Rugs and charger cables get pulled into the brush roller of our robot vacuum. Two bars across the mouth, front to back, should hold them out without blocking dirt. You're designing the bar.

From the roller's axis, the mouth runs 14.5 mm forward and 14.5 mm backward. The frame round it lies between 13.7 and 16.2 mm below the axis, and there's up to 10 mm of it for a seat at each end, open from above and cut to suit your bar. The roller's blades have slits 3 mm wide where the bars pass, down to 13.2 mm from the axis. Stay within the frame's thickness.

If the floating brush deck settles on a rug edge, a bar takes 2 N at mid-span. Wet dirt passes all the time. 200,000 a year.

The slits leave 3 mm, so the bar has to be thin, and steel is stiffer there than a moulded plastic rib. Round wire also sheds hair better than a flat strip. I take 304, because it sits in wet dirt.

At 1 mm diameter the wire leaves 1 mm on each side in the slit. Laid level with the frame's upper face, it passes 0.5 mm outside the slit's bottom. With 2 N in the middle of the 29 mm span, the moment is 2 × 29 / 4 = 14.5 N mm and the stress 148 MPa, below the 205 MPa at which even soft 304 yields.

The length is 42 mm, which gives 6.5 mm of seat at each end to glue. The wire is straight, with plain ends, so it is only straightened from the coil and cut.

The part in CadQuery (millimetres):

```python
"""Guard wire, drawn upright along z and centred on the origin. Fitted, it lies front to back, its middle 14.2 below the roller's axis."""

import cadquery as cq

WIRE_L = 42
WIRE_D = 1

wire = cq.Workplane("XY").workplane(offset=-WIRE_L / 2).circle(WIRE_D / 2).extrude(WIRE_L)

result = wire
```
